A robot's housing has a slot for its arm, and at the front the slot must reach 70 mm lower than looks or dust would allow. The arm only comes down there when it reaches far and low. We want a pair of flaps, one on each half of the housing, that close this gap and give way to the arm.

Heights are above the bottom of the gap. The gap is 192 mm wide, with the housing's parting line in its middle, and its upper edge is at 70 mm. Below it the housing wall runs on, nearly upright. Its inside is free for 20 mm down; there a post 20 mm thick meets it, 45 mm from the parting line. The edge of a belt guard, 16 mm below the gap, stands 5 mm behind the wall. The halves come apart sideways for service, so no flap may cross the parting line. The arm pushes the flap over many times a shift. With two per robot we need 120 a year.

Something that is pushed over all day and must stand up again is best made of plain rubber sheet, with no hinge or spring. I take 2 mm NBR, thin enough to fold without loading the arm.

Each flap is a rectangle, 93 × 78 mm. The width is 3 mm less than half the gap, so the two flaps stay clear of the parting line and of the slot's sides, and each half of the housing comes off with its own. Of the height, 18 mm laps the wall below and is glued there; the other 60 mm stands free and ends 10 mm short of the gap's upper edge.

The shape is cut from sheet in one stroke with a simple knife die. Corners are rounded to 2 mm.

The model, in build123d:

```python
"""Slot lip, drawn flat: x runs across the gap, y up the wall.

The origin is in the middle of the flap, 21 above the bottom of the gap.
SLOT_FRONT_Z, the bottom of the gap, and BROW, its upper edge, are heights above the floor.
"""

from build123d import *

BROW = 2050
SLOT = [(400, 96), (372, 96), (340, 158), (-600, 158)]
SLOT_FRONT_Z, LIP_T, LIP_LAP = 1980, 2, 18  # clears the front arm at its lowest; a rubber lip closes the wall up to the brow


def panel(w, h, radius, x=0, y=0):
    with BuildSketch(mode=Mode.PRIVATE) as sketch:
        with Locations((x, y)):
            RectangleRounded(w, h, radius)
    return sketch.sketch


LIP_W, LIP_H = SLOT[0][1] - 3, BROW - 10 - SLOT_FRONT_Z + LIP_LAP

with BuildPart() as part:
    extrude(panel(LIP_W, LIP_H, 2), LIP_T)

result = part.part
```
